One of two crossing jaws of folding pocket pliers; 300,000 a year. Datum: jaw pivot at the origin, tips toward +x, jaws meeting at y = 0, lapping at z = 0.

- Other jaw: hub Ø18, 4 mm thick, above z = 0; opens 25°.
- Pivot rivet: Ø5 here, its end spread to Ø7 at the hub's outer face.
- Handle: turns 172° on a Ø4.97 post at (-14, -8.1). Free width z = -4.05 to +4.55.
- Open, the handle's 1 mm floor end meets this jaw at (-13.0, -0.8), facing +x within 8°.
- A leaf spring must find a rest 4.5 mm from the post at both ends of travel, lifting 0.3 mm between.
- Return spring Ø2.8 × 9 mm, pushed by a Ø2 pin at radius 5.5 mm, 160° from +x, reaching 2.2 mm below z = 0.
- 300 N squeeze, 60 mm behind the post.
- Holds 10 mm rod, cuts 2 mm soft wire; the closed pair enters a 5 mm hole.
- Sweat and rain.

The squeeze gives 300 × 74 = 22 N m at the pivot, and the shape changes thickness everywhere. I cast it in 420 stainless by lost wax, then machine, harden and grind it.

- **Tang:** 8.5 mm wide, so it fills the handle. Flats 4.5 mm from the post on a 4.8 mm radius give the spring its two rests. A shoulder takes the floor's end.
- **Cutter:** 10 to 13 mm from the pivot, where leverage is greatest. At 10 mm it sees 22,200 / 10 = 2,220 N, so its root runs into a 1 mm radius gullet.
- **Nose:** tapers to 1.8 × 2.4 mm; the pair is 4.3 mm across corners. A toothed hollow 2 mm deep takes rod, and fine teeth follow it. The face is relieved 0.5° so that the tips meet first.
- **Pocket:** 3.1 mm wide and 3 mm deep. One end seats the spring; the other stops the pin at 25°.
- **Rivet hole:** countersunk to Ø7, so the set end lies flush.

CAD program (CadQuery, mm):

```python
"""Lower jaw."""

from math import cos, radians, sin, sqrt
import cadquery as cq

THROUGH = 18  # length of a cut that runs right through
FRONT_Y = 8.1
PLAY = 0.1
TOOL_BORE = 5.1
WASHER_T = 0.5
INSIDE = 9 + PLAY
FLOOR = 15.7
FLOOR_START = -2
RIVET_X, HUB_R, HUB_T, JAW_FILLET = 14, 9, 4, 1
LAP_R, LAP_BACK, LAP_FRONT, LAP_FILLET = 9.6, -8, 6, 0.5
JAW_PIVOT, JAW_OPEN, HANDLE_SWING = (-RIVET_X, -FRONT_Y), 25, 172
TANG_TOP = INSIDE - PLAY - WASHER_T - HUB_T  # a tang fills its channel, so that its shoulder bears on the whole floor
TANG_R, TANG_FLAT, TANG_PAST = 4.8, 4.5, 4  # its flats hold the handle shut, and open against the shoulder
JAW_SHOULDER = [(FLOOR_START, FRONT_Y - FLOOR), (FLOOR_START, -4.3), (0, -4.3)]  # about the tang's bore, as the open handle lies
SHOULDER_FILLET = 0.5
JAW_NECK = [(-12.4, -12.5), (2.9, -8.5)]
NOSE = [(5, HUB_R, HUB_T), (13.5, HUB_R, HUB_T), (25, 6, 3), (44, 1.8, 1.2)]  # x, width and half thickness
NOSE_L, NOSE_RELIEF = NOSE[-1][0], 0.5  # degrees: the tips meet first
CUTTER_END, CUTTER_LAP, CUTTER_ROOM = 13, 0.2, (13.6, 2.2, 2)
CUTTER_START, CUTTER_LAND, CUTTER_ANGLE = HUB_R + JAW_FILLET, 0.05, 60  # the ground bevel runs out into a cast fillet at the hub
GRIP_START, GRIP_TEETH, GRIP_PITCH, GRIP_DEPTH, GRIP_TOOTH = 15, 7, 1.4, 2, 0.5
FINE_START, FINE_TEETH, FINE_PITCH, FINE_DEPTH = 27, 14, 1.2, 0.3
RIVET_TAIL = 5
RIVET_UPSET = 7
PIN_D = 2
PIN_R = 5.5
PIN_ANGLE = 160
SPRING_L = 9
POCKET_R, POCKET_W, POCKET_DEPTH, POCKET_FILLET = 5.3, 3.1, 3, 0.5
POCKET_ENDS = -PIN_R * sin(radians(JAW_OPEN)) - PIN_D / 2, PIN_D / 2 + SPRING_L + 2 * PLAY


def box(x0, x1, y0, y1, height):
    return cq.Workplane().moveTo(x0, y0).rect(x1 - x0, y1 - y0, centered=False).extrude(height)


def turned(corners, angle, to=(0, 0)):
    c, s = cos(radians(angle)), sin(radians(angle))
    return [(x * c - y * s + to[0], x * s + y * c + to[1]) for x, y in corners]


def cam(radius, flat, height, *angles):
    """A round tang with a flat toward each of these directions."""
    body = cq.Workplane().circle(radius).extrude(height)
    for angle in angles:
        body = body.cut(box(flat, THROUGH, -radius, radius, height).rotate((0, 0, 0), (0, 0, 1), angle))
    return body


def bevel():
    """The wedge that the grinding wheel takes off."""
    past = 0.5
    run, rise = THROUGH * cos(radians(CUTTER_ANGLE)), -THROUGH * sin(radians(CUTTER_ANGLE))
    return (
        cq.Workplane("YZ", origin=(CUTTER_START, -CUTTER_LAP, -CUTTER_LAND))
        .polyline([(-past, -past * rise / run), (run, rise), (-past, -THROUGH)])
        .close()
        .extrude(CUTTER_END - CUTTER_START)
    )


def lap():
    """The room for the other jaw's hub and cutter."""
    x, y, radius = CUTTER_ROOM
    return (
        cq.Workplane()
        .circle(LAP_R)
        .extrude(INSIDE)
        .union(box(LAP_BACK, LAP_FRONT, -THROUGH, THROUGH, INSIDE))
        .union(box(0, x, -THROUGH, y, INSIDE).edges("|Z").fillet(radius))
        .faces("<Z")
        .edges()
        .fillet(LAP_FILLET)
    )


def cutter_root():
    """The round gullet between hub and cutter; it leans like the bevel."""
    slot = (
        cq.Workplane(origin=(CUTTER_START, -CUTTER_LAP - JAW_FILLET - HUB_T / 2, -CUTTER_LAND))
        .slot2D(HUB_T + 2 * JAW_FILLET, 2 * JAW_FILLET, 90)
        .val()
    )
    lean = cq.Vector(0, cos(radians(CUTTER_ANGLE)), -sin(radians(CUTTER_ANGLE)))
    return cq.Workplane(obj=cq.Solid.extrudeLinear(slot, [], lean * (2 * HUB_T)))


SHOULDER = turned(JAW_SHOULDER, -HANDLE_SWING, JAW_PIVOT)


def tang(height):
    """Its shoulder meets the floor of the open handle."""
    return (
        cq.Workplane()
        .polyline([(0, SHOULDER[0][1]), *SHOULDER, *JAW_NECK])
        .close()
        .extrude(height)
        .edges(cq.selectors.NearestToPointSelector((*SHOULDER[1], height / 2)))
        .fillet(SHOULDER_FILLET)
        .union(cam(TANG_R, TANG_FLAT, height, -90, -90 - HANDLE_SWING - TANG_PAST).translate((*JAW_PIVOT, 0)))
    )


def nose():
    sections = []
    for x, width, half in NOSE:
        r = half / 3
        sections.append(
            cq.Workplane("YZ", origin=(x, 0, 0))
            .moveTo(0, -half)
            .lineTo(width - r, -half)
            .tangentArcPoint((r, r))
            .lineTo(width, half - r)
            .tangentArcPoint((-r, r))
            .lineTo(0, half)
            .close()
            .val()
        )
    return cq.Workplane(obj=cq.Solid.makeLoft(sections, True))


def hub():
    """The hub under the lap face, with the root of the nose and the cutter."""
    root_y = -CUTTER_LAP - JAW_FILLET
    return (
        cq.Workplane()
        .moveTo(0, HUB_R)
        .lineTo(NOSE[0][0], HUB_R)
        .lineTo(NOSE[0][0], HUB_R / 2)
        .lineTo(CUTTER_END, HUB_R / 2)
        .lineTo(CUTTER_END, -CUTTER_LAP)
        .lineTo(CUTTER_START, -CUTTER_LAP)
        .tangentArcPoint((-JAW_FILLET, -JAW_FILLET))
        .lineTo(sqrt(HUB_R**2 - root_y**2), root_y)
        .threePointArc((-HUB_R, 0), (0, HUB_R))
        .close()
        .extrude(-HUB_T)
        .union(tang(-HUB_T))
        .edges(cq.selectors.NearestToPointSelector((-HUB_R, SHOULDER[0][1], -HUB_T / 2)))
        .fillet(JAW_FILLET)
    )


def gripping_face():
    """Gripping face, pipe grip and fine teeth."""
    steps = 2 * GRIP_TEETH
    grip = [(GRIP_START + k * GRIP_PITCH / 2, GRIP_DEPTH * sin(radians(180 * k / steps)) + k % 2 * GRIP_TOOTH) for k in range(steps, -1, -1)]
    teeth = [(FINE_START + k * FINE_PITCH, 0) for k in range(FINE_TEETH)]
    return (
        cq.Workplane()
        .moveTo(CUTTER_END, -1)
        .rect(NOSE_L + 1 - CUTTER_END, 1, centered=False)
        .extrude(HUB_T, both=True)
        .union(cq.Workplane().polyline(grip).close().extrude(HUB_T, both=True))
        .union(cq.Workplane().pushPoints(teeth).polygon(4, 2 * FINE_DEPTH).extrude(HUB_T, both=True))
        .rotate((NOSE_L, 0, 0), (NOSE_L, 0, 1), -NOSE_RELIEF)
    )


def spring_pocket():
    """The spring seats in the fillets of one end; the other end stops the pin when the jaws are open."""
    return (
        box(-POCKET_W / 2, POCKET_W / 2, *POCKET_ENDS, INSIDE)
        .edges("not >Z")
        .fillet(POCKET_FILLET)
        .translate((POCKET_R, 0, -POCKET_DEPTH))
        .rotate((0, 0, 0), (0, 0, 1), PIN_ANGLE)
    )


jaw = (
    hub()
    .union(nose())
    .union(tang(TANG_TOP))
    .cut(cutter_root())
    .cut(lap())
    .cut(gripping_face())
    .cut(spring_pocket())
    .cut(bevel())
)

result = (
    jaw.copyWorkplane(cq.Workplane(origin=(0, 0, TANG_TOP)))
    .pushPoints([JAW_PIVOT])
    .hole(TOOL_BORE)
    .copyWorkplane(cq.Workplane("YX", origin=(0, 0, -HUB_T)))
    .pushPoints([(0, 0)])
    .cskHole(RIVET_TAIL, RIVET_UPSET, 90)
)
```
